We need the fixed foot of a robot arm, 1,500 a year. Datum: the floor face and the vertical turning axis, x forward.
- Floor: three M30 bolts on a 960 mm circle, one in front.
- Slewing bearing: outer ring 640 mm, 50 high, seat at 255; sixteen M12 screws from below on 600.
- Reducer output: 260 mm, face at 200 above a 1 mm shim; nine M16 from below on 190. Cables pass through its middle.
- Stop pin: 56 mm, on a 20 mm axle along x at x −425, height 225; it leans 29° either way.
- Connector plate: its seal bears at x −505, 292 wide, heights 40 to 280; six M6 at ±134 sideways, heights 52, 160 and 268. Sockets and wiring behind it need a closed room.
- Bearing guard: a 3 mm ring in two halves on the top face at 305; eighteen M8 on 704.
- Wiring: an earth bar in the room, on two M6 at ±44 sideways, x −474, height 150; two cable grommets in 36 mm holes at ±99 sideways, height 200; a cable clamp under the pot, on two M6 at ±21 sideways, x −165, height 75.
- Grease drain: a hose with an M12 elbow at each end. One screws into the pot floor from below, between two screws of the 190 mm circle; the other is parked at x 100, 405 to the right, height 70, behind a notch in the skirt.

Loads: 39 kN m overturning in an emergency stop and 7.8 kN m about the axis. Oil mist and dust.

Bearing, reducer and stop all load one body, so it is a single casting in ductile iron. A closed wiring room, a pot and a hollow tail would need many cores. A printed sand mould forms them directly.

Three feet stand on any floor without rocking. At worst one bolt works against the other two at 0.72 m: 39 / 0.72 = 54 kN, which an M30 carries easily.

The wall is 13 mm. The bearing rests on a ledge, 30 mm thick at its screws, and the reducer on a 24 mm pot floor. Three 14 mm ribs run from the pot toward the feet.

The pin's slot is 58 mm long along the axle and 136 mm wide, so its upper edges catch the pin at 29°. The 640 mm seat and the pot face are machined from above, and the foot pads and screw faces from below.

CAD program (CadQuery, mm):

```python
"""Base."""

import math
import cadquery as cq

STOCK = 3  # on cast faces that are machined
LEAD = 1  # lead-in of bores and shaft ends
PITCH = {6: 1, 8: 1.25, 12: 1.75}
CLEAR = {12: 13.5, 16: 17.5, 30: 33}
POINT = math.tan(math.radians(20)) / 2  # a drill's point, in diameters
SHIM = 1  # as drawn; a fitter takes the thickness that the stack asks for
BASE_WALL, SKIRT_Z, BASE_H = 13, 25, 305
BASE_DRUM = [(922, SKIRT_Z), (856, 276), (796, BASE_H)]  # diameter, height
BASE_TAIL = [(SKIRT_Z, -524, 343), (92, -521, 339), (276, -408, 328), (BASE_H, -378, 300)]  # height, rear end, half width at the drum
DRUM_END, TAIL_TAPER = -186, 0.22
FOOT_CIRCLE, FOOT_H = 960, 115
PANEL_X = -505
PANEL_HALF = 152
PANEL_TOP = 290
STOP_X = -425
STOP_Z = 225
STOP_D = 56
STOP_AXLE = 20
GUARD_PCD = 704
POT_Z, POT_T, SEAT_T = 200, 25, 30  # the floor under reducer 1 and the ledge under the main bearing
SLEW_OD = 640
SLEW_H = 50
SLEW_Z = BASE_H - SLEW_H
SLEW_OUT_PCD = 600
SLEW_SCREWS = 16
SOCKET_Z = 200
ROOM_X, ROOM_HALF, ROOM_Z, ROOM_WALL, POCKET_X = -464, 122, (60, 256), 8, -420  # the closed room behind the connector plate
GLAND_Y = 99
GLAND_D = 36
BAR_Z = 150
BAR_PITCH = 8
RV_OUT = 260
RV1_OUT_PCD = 190
RV1_OUT_SCREWS = 9
CLAMP_APART = 42  # its two screws
WAYS = {"-X": (-1, 0, 0), "+Z": (0, 0, 1), "-Z": (0, 0, -1)}
SIDES = (-1, 1)


def polar(pcd, angles):
    return [(pcd / 2 * math.cos(math.radians(a)), pcd / 2 * math.sin(math.radians(a))) for a in angles]


def bolt_circle(z, pcd, count, start=0.5):
    return [(x, y, z) for x, y in polar(pcd, [360 * (k + start) / count for k in range(count)])]


def block(x, y, z):
    size = [abs(b - a) for a, b in (x, y, z)]
    return cq.Workplane("XY").box(*size, centered=False).translate((min(x), min(y), min(z)))


def dish(x, y, r, start, end, edge, draft):
    """A drafted extrusion with its far edge rounded."""
    narrow = (end - start) * math.tan(math.radians(draft))
    foot, top = [
        cq.Sketch().rect(abs(x[1] - x[0]) - 2 * n, abs(y[1] - y[0]) - 2 * n).vertices().fillet(r - n)
        for n in (0, narrow)
    ]
    return (
        cq.Workplane("XY", origin=(sum(x) / 2, sum(y) / 2, start))
        .placeSketch(foot, top.moved(cq.Location((0, 0, end - start))))
        .loft(ruled=True)
        .faces(">Z").edges().fillet(edge)
    )


def hull(points):
    """A convex faceted block through the points."""
    points = [cq.Vector(*p) for p in points]
    sides = {}
    for i, a in enumerate(points):
        for j, b in enumerate(points[:i]):
            for c in points[:j]:
                normal = (b - a).cross(c - a)
                if normal.Length < 1e-6:
                    continue
                normal = normal.normalized()
                heights = [(p - a).dot(normal) for p in points]
                if min(heights) > -1e-6 or max(heights) < 1e-6:
                    sides[tuple(k for k, h in enumerate(heights) if abs(h) < 1e-6)] = normal
    faces = []
    for corners, normal in sides.items():
        corners = [points[k] for k in corners]
        centre = sum(corners, cq.Vector(0, 0, 0)) * (1 / len(corners))
        u = (corners[0] - centre).normalized()
        v = normal.cross(u)
        ring = sorted(corners, key=lambda p: math.atan2((p - centre).dot(v), (p - centre).dot(u)))
        faces.append(cq.Face.makeFromWires(cq.Wire.makePolygon(ring, close=True)))
    return cq.Workplane(obj=cq.Solid.makeSolid(cq.Shell.makeShell(faces)))


def facets(points):
    """A faceted block through the points and their mirror images in XZ."""
    return hull([(x, side * y, z) for x, y, z in points for side in SIDES])


def turned(profile, way="+Z", at=((0, 0, 0),)):
    """Revolves a closed profile of (diameter, length) points, at each of the places."""
    solid = (
        cq.Workplane("XZ")
        .polyline([(d / 2, z) for d, z in profile]).close()
        .revolve(360, (0, 0, 0), (0, 1, 0))
        .val()
    )
    x_dir = (0, 1, 0) if "X" in way else (1, 0, 0)
    return cq.Workplane("XY").newObject([solid.moved(cq.Location(cq.Plane(p, x_dir, WAYS[way]))) for p in at])


# Machined features. way looks out of the metal, toward the tool.
def face(way, at, d, up=STOCK + 1):
    return turned([(0, 0), (d, 0), (d, up), (0, up)], way, at)


def bore(way, at, d, depth):
    return turned([(0, 0), (d + 2 * LEAD, 0), (d, -LEAD), (d, -depth), (0, -depth)], way, at)


def drill(way, at, d, depth):
    return turned([(0, 0), (d, 0), (d, -depth), (0, -depth)], way, at)


def tap(way, at, d, depth):
    """A blind tapped hole, with the drilled hole below the thread."""
    core, deep = round(d - PITCH[d] + 0.01, 1), depth + 3 * PITCH[d]
    return turned([(0, 0), (d, 0), (d, -depth), (core, -depth), (core, -deep), (0, -deep - POINT * core)], way, at)


FEET = polar(FOOT_CIRCLE, (0, 120, 240))
BAR_X = ROOM_X - 10
DRAIN_AT = [(*polar(RV1_OUT_PCD, [-80])[0], POT_Z - POT_T), (100, -405, 70)]
BASE_CLAMP_AT = (-165, 0, 75)


def base_body(wall=0):
    """Drum, tail and connector housing; with a wall, the room inside them."""
    drop = {SKIRT_Z: wall, BASE_H: wall}
    rows = [(d - 2 * wall, z - drop.get(z, wall / 2)) for d, z in BASE_DRUM]
    behind = (
        cq.Workplane("XZ")
        .polyline([(-600, 0), (DRUM_END - 4 + wall, 0), (DRUM_END + 4 + wall, 320), (-600, 320)]).close()
        .extrude(500, both=True)
    )
    tail = facets([
        (x, half - wall + TAIL_TAPER * (x + 150), z - drop.get(z, wall / 2))
        for z, end, half in BASE_TAIL for x in (end + wall, -150)
    ])
    housing = facets([
        (x, half - wall, z - wall)
        for x in (PANEL_X + 2 * wall, -300)
        for half, z in ((PANEL_HALF + 6, SKIRT_Z), (PANEL_HALF, PANEL_TOP - 6), (PANEL_HALF - 6, PANEL_TOP))
    ])
    low = FOOT_H + STOCK - 9 * wall
    front = facets([
        (x, half + wall, z)
        for x, half, z in ((433 - wall, 48, low), (426 - wall, 52, 320), (600, 48, low), (600, 52, 320))
    ])
    return (
        turned([(0, rows[0][1]), *rows, (0, rows[-1][1])])
        .cut(behind)
        .union(tail)
        .union(housing)
        .cut(front)
    )


# Outer skin
base = base_body().union(dish((425, 526), (-68, 68), 14, SKIRT_Z, FOOT_H + STOCK, 4, 1.5))  # front foot
for side in SIDES:
    base = base.union(dish((-290, DRUM_END + 20), (side * 300, side * 458), 12, SKIRT_Z, FOOT_H + STOCK, 4, 1.5))  # rear foot
    base = base.union(hull([
        (x, side * y, z)
        for x, z, ys in ((400, 100, (47, 65)), (508, 100, (47, 65)), (385, 298, (51, 63)), (404, 298, (51, 63)))
        for y in ys
    ]))  # the front foot's gussets
base = base.union(facets([(x, d / 2 - 1, z) for d, z in BASE_DRUM for x in (DRUM_END - 4 + z / 40, 0)]))  # straight flanks up to the rear feet

# The room inside, and the feet
base = base.cut(base_body(BASE_WALL))
feet = cq.Workplane("XY", origin=(0, 0, -STOCK)).pushPoints(FEET)
base = base.union(feet.circle(80 / 2).extrude(SKIRT_Z + STOCK + 5))
feet = cq.Workplane("XY", origin=(0, 0, -STOCK)).pushPoints(FEET)
base = base.cut(feet.circle((CLEAR[30] - 2 * STOCK) / 2).extrude(FOOT_H + 2 * STOCK))
for side in SIDES:  # the rear feet are hollow
    base = base.cut(block((-274, DRUM_END - 12), (side * 280, side * 378), (0, FOOT_H - 20)).edges("|Z").fillet(10))

# The pot under the main bearing, and its ribs
rib = (
    cq.Workplane("XZ")
    .polyline([(190, 185), (432, 60), (420, 270), (390, 296), (190, 296)]).close()
    .extrude(7, both=True)
)
ribs = rib
for angle in (120, 240):
    ribs = ribs.union(rib.rotate((0, 0, 0), (0, 0, 1), angle))
base = base.union(ribs.intersect(base_body(BASE_WALL / 2)))
ledge, floor = SLEW_Z - SEAT_T - 2, POT_Z - POT_T
base = base.union(turned([
    (0, floor - STOCK), (228, floor - STOCK), (232, floor + 2), (470, floor + 2), (560, ledge), (660, ledge),
    (672, ledge + 8), (676, 296), (0, 296),
]))
base = base.cut(turned([
    (0, 100), (110, 100), (110, POT_Z + STOCK), (278, POT_Z + STOCK), (282, POT_Z - 3), (456, POT_Z - 3), (530, 236),
    (530, SLEW_Z + STOCK), (SLEW_OD - 2 * STOCK, SLEW_Z + STOCK), (SLEW_OD - 2 * STOCK, 320), (0, 320),
]))
x, _, z = BASE_CLAMP_AT
base = base.union(block((x - 14, x + 14), (-32, 32), (z, floor + 8)).edges("|Z").fillet(8))
x, y, z = DRAIN_AT[1]
base = base.union(block((x - 14, x + 14), (y - 30, y + 14), (z, z + 28)).edges("|Z").fillet(8))

# The connector plate lies in a recess
base = (
    base
    .union(block((PANEL_X, PANEL_X + 2 * BASE_WALL), (-PANEL_HALF - 12, PANEL_HALF + 12), (SKIRT_Z, 110)))
    .union(block((PANEL_X, PANEL_X + 2 * BASE_WALL), (-PANEL_HALF, PANEL_HALF), (SKIRT_Z, 160)))
    .cut(block((-600, PANEL_X), (2 - PANEL_HALF, PANEL_HALF - 2), (0, 160)))
)

# Sockets, earth bar and brake board lie in a closed room
base = base.union(block((PANEL_X + 10, ROOM_X + ROOM_WALL), (6 - PANEL_HALF, PANEL_HALF - 6), (ROOM_Z[0] - ROOM_WALL, PANEL_TOP - 6)))
for side in SIDES:
    y0, y1 = 2 * GLAND_Y - ROOM_HALF + 1, ROOM_HALF - 1
    z0, z1 = SOCKET_Z - 28, SOCKET_Z + 36
    shell = block(
        (ROOM_X, POCKET_X + ROOM_WALL),
        (side * (y0 - ROOM_WALL), side * (y1 + ROOM_WALL)),
        (z0 - ROOM_WALL, z1 + ROOM_WALL),
    ).edges("|X").fillet(10 + ROOM_WALL)
    pocket = block((ROOM_X - 1, POCKET_X), (side * y0, side * y1), (z0, z1)).edges("|X").fillet(10)
    gland = cq.Workplane("YZ", origin=(POCKET_X, side * GLAND_Y, SOCKET_Z)).circle(GLAND_D / 2).extrude(ROOM_WALL)
    base = base.union(shell).cut(pocket).cut(gland)
base = base.cut(block((PANEL_X - 1, ROOM_X), (-ROOM_HALF, ROOM_HALF), ROOM_Z).edges("|X").fillet(10))
base = base.union(block((BAR_X, ROOM_X + 1), (-7 * BAR_PITCH, 7 * BAR_PITCH), (BAR_Z - 9, BAR_Z + 9)).edges("|X").fillet(6))

# The stop pin swings in a slot behind that room
base = base.union(block((PANEL_X + 1, STOP_X + 62), (-30, 30), (STOP_Z - 22, PANEL_TOP - 4)))
base = base.cut(block((STOP_X - STOP_D / 2 - 1, STOP_X + STOP_D / 2 + 1), (-68, 68), (150, 320)).edges("|Z").fillet(12))
base = base.cut(block((76, 124), (-480, -420), (0, 62)).edges("|Y").fillet(10))  # drain notch

BASE_CUTS = [
    face("-Z", [(x, y, 0) for x, y in FEET], 90),
    face("-Z", [(0, 0, POT_Z - POT_T)], 236),
    drill("-Z", bolt_circle(SLEW_Z - SEAT_T - 2, SLEW_OUT_PCD, SLEW_SCREWS), 24, 2),
    face("+Z", [(x, y, FOOT_H) for x, y in FEET], 58),
    bore("+Z", [(0, 0, BASE_H)], SLEW_OD, SLEW_H - STOCK),
    face("+Z", [(0, 0, SLEW_Z)], SLEW_OD),
    face("+Z", [(0, 0, POT_Z - SHIM)], RV_OUT + 3, STOCK + SHIM + 1),
    drill("+Z", [(x, y, FOOT_H) for x, y in FEET], CLEAR[30], FOOT_H),
    drill("-Z", bolt_circle(SLEW_Z - SEAT_T, SLEW_OUT_PCD, SLEW_SCREWS), CLEAR[12], SEAT_T),
    drill("-Z", bolt_circle(POT_Z - POT_T, RV1_OUT_PCD, RV1_OUT_SCREWS), CLEAR[16], POT_T),
    drill("+Z", bolt_circle(BASE_H, GUARD_PCD, 18), 8, BASE_WALL),
    tap("-X", [(PANEL_X, y, z) for y in (-134, 134) for z in (52, 160, 268)], 6, 13),
    drill("-X", [(PANEL_X, 0, STOP_Z)], STOP_AXLE, 122),  # blind, and shut by the connector plate
    tap("-X", [(BAR_X, side * 5.5 * BAR_PITCH, BAR_Z) for side in SIDES], 6, 12),
    drill("-Z", DRAIN_AT[:1], 8, POT_T),
    tap("-Z", DRAIN_AT[:1], 12, 12),
    tap("-Z", DRAIN_AT[1:], 12, 14),
    tap("-Z", [(BASE_CLAMP_AT[0], side * CLAMP_APART / 2, BASE_CLAMP_AT[2]) for side in SIDES], 6, 13),
]
for cut in BASE_CUTS:
    base = base.cut(cut)

result = base
```
